A wire spool rides on a robot's turret, held out from an upright post, and the wire leaves it toward a guide that must stay in line with it. We need the part that ties spool spindle and guide to the post. Take the spindle's axis as datum: its 60 mm base is held by one M10 screw from behind. The post is a steel hollow section whose 30 mm wide front face is centred 10 mm forward and ends 20 mm below the axis. The guide's insulator, a 20 mm hexagon with an M6 thread, stands 244 mm behind and 39 above. Spool and hub weigh 16.5 kg, with their centre 65 mm in front of the mounting surface, and the robot swings them about. 300 a year, in a welding shop.

Spindle and guide stand on one plane in front of the post, so a single flat plate holds both and keeps them in line. It is 8 mm S235, laser-cut, welded to the post and powder coated with it.

The plate runs 105 mm down the post's face, which gives two long welds. The spindle's hole lies 20 mm above the post's end, so the 16 mm head of the M10 screw can be reached from behind.

At rest the spool bends the plate with 16.5 × 9.81 × 0.065 = 10.5 N m. Even over 60 mm of width that is 10 500 / (60 × 8² / 6) = 16 MPa, which leaves plenty for the swinging.

Round the spindle the plate has a radius of 45 mm, 15 more than the base. From there a tapering arm runs back to the guide, with a 30 mm radius in the corner below it.

The model, in FreeCAD:

```python
"""Spool bracket.

The origin lies in the robot, not on the spindle: x runs toward the robot's front, y outward along the spindle, z up.
The spindle's axis is at x = -100, z = 565, and the surface that it stands on at y = 234.
"""

import math
import FreeCAD as App
import Part
from FreeCAD import Vector


def polar(radius, angle, centre=(0, 0)):
    return centre[0] + radius * math.cos(math.radians(angle)), centre[1] + radius * math.sin(math.radians(angle))


CLEAR = {3: 3.4, 4: 4.5, 5: 5.5, 6: 6.6, 8: 9.0, 10: 11.0, 16: 18.0}
SIDE_PAD_Y = 168
SPOOL_FOOT = (-132, -48)
SPOOL_AT = (-100, 565)
SPOOL_BRACKET_T = 8
SPOOL_POST = (30, 50, 3)
SPOOL_POST_AT = (sum(SPOOL_FOOT) / 2, SIDE_PAD_Y + SPOOL_BRACKET_T + SPOOL_POST[1] / 2)
SPOOL_BRACKET_Y = SIDE_PAD_Y + 2 * SPOOL_BRACKET_T + SPOOL_POST[1]
SPOOL_ARM_END = (-330, 612)
SPOOL_ARM = [(SPOOL_POST_AT[0] - 12, 450, 10), (SPOOL_POST_AT[0] + 12, 450, 10), (*SPOOL_AT, 45), (*SPOOL_ARM_END, 36), (-145, 490, -30)]
WIRE_POST_AT = (SPOOL_ARM_END[0] - 14, SPOOL_ARM_END[1] - 8)


def arcs(outline):
    """For each circle of an outline: where the band meets it, passes it and leaves it."""
    normals = [math.degrees(math.atan2(b[1] - a[1], b[0] - a[0]) - math.acos((a[2] - b[2]) / math.dist(a[:2], b[:2]))) for a, b in zip(outline, outline[1:] + outline[:1])]
    found = []
    for k, (u, v, r) in enumerate(outline):
        sweep = (normals[k] - normals[k - 1]) % 360 - (360 if r < 0 else 0)
        found.append([polar(r, normals[k - 1] + sweep * share, (u, v)) for share in (0, 0.5, 1)])
    return found


def band(at, outline):
    """The face inside an outline."""
    corners = [[Vector(u, at, v) for u, v in corner] for corner in arcs(outline)]
    edges = []
    for a, b in zip(corners, corners[1:] + corners[:1]):
        edges.append(Part.Arc(*a).toShape())
        edges.append(Part.LineSegment(a[2], b[0]).toShape())
    return Part.Face(Part.Wire(edges))


def plate(start, end, outline, *holes):
    """A flat blank with (d, points) holes."""
    blank = band(start, outline).extrude(Vector(0, end - start, 0))
    for d, points in holes:
        for u, v in points:
            blank = blank.cut(Part.makeCylinder(d / 2, end - start, Vector(u, start, v), Vector(0, 1, 0)))
    return blank


result = plate(SPOOL_BRACKET_Y - SPOOL_BRACKET_T, SPOOL_BRACKET_Y, SPOOL_ARM, (CLEAR[10], [SPOOL_AT]), (CLEAR[6], [WIRE_POST_AT]))
Part.show(result)
```
